A motor's lead leaves its round housing through a window, which is large because the finished plug has to pass first. Afterwards the window must be closed round the lead, to keep the nearby brake's wear dust off the magnets.

- Window: 12 x 22 mm with 2.5 mm corners; the 22 runs round the housing. The wall is about 4.5 thick.
- Behind the window lie the motor's windings, with outer radii of 40.3 mm in the larger housing and 27.8 in the smaller.
- Housings of two sizes, with outer radii of 45.7 and 33.7 mm at the window, share this part. Their leads are 5 and 3.8 mm thick.
- The plug, 11 x 19 mm, is already on the lead.
- Nothing may stand out of the housing's round surface, as it slides into a bore, of radius 46 or 34 mm.
- Up to 80 °C, no load, sixty a year.

Since the plug can't come off, the part has to open and go round the lead. A flat piece of soft NBR with a slit does so, and a laser cuts it from 3 mm sheet with no tool.

Its outline is 11.9 x 21.9, or 0.05 mm inside the window all round, and it is glued in. The bore of 5.6 suits both leads, with 0.3 mm round the thick one and 0.9 round the thin. That stops most dust but isn't a seal. The slit is 0.5 wide and takes the short way, from the bore to a long side.

On the smaller housing the surface falls away by 33.7 - √(33.7² - 10.95²) = 1.8 mm at the window's ends. The bush therefore sits 2 mm below the crown, and its flat top stays under the surface everywhere. Its underside is then 5 below the crown and stands a little out of the wall inside. It clears the windings by 45.7 - 5 - 40.3 = 0.4 mm on the larger housing and by 0.9 on the smaller, so it mustn't be pushed in deeper.

The model, in CadQuery:

```python
"""Lead bush. Slit, so that it goes round the motor's lead and shuts the window once the plug is through."""

import cadquery as cq

LEAD_WINDOW = (12, 22)
WINDOW_R = 2.5
BUSH_T, BUSH_DOWN, BUSH_BORE, BUSH_SLIT = 3, 2.3, 5.6, 0.5  # BUSH_DOWN: from the bore's radius, 0.3 outside the housing's crown


def lead_window(less=0):
    return (
        cq.Sketch()
        .rect(LEAD_WINDOW[0] - 2 * less, LEAD_WINDOW[1] - 2 * less)
        .vertices()
        .fillet(WINDOW_R - less)
        .reset()
    )


plan = lead_window(0.05)
bush = (
    cq.Workplane("XY")
    .workplane(offset=-BUSH_DOWN)
    .placeSketch(plan)
    .extrude(-BUSH_T)
    .faces(">Z")
    .workplane()
    .hole(BUSH_BORE)
    .moveTo(LEAD_WINDOW[0] / 2, 0)
    .rect(LEAD_WINDOW[0], BUSH_SLIT)
    .cutThruAll()
)

result = bush
```
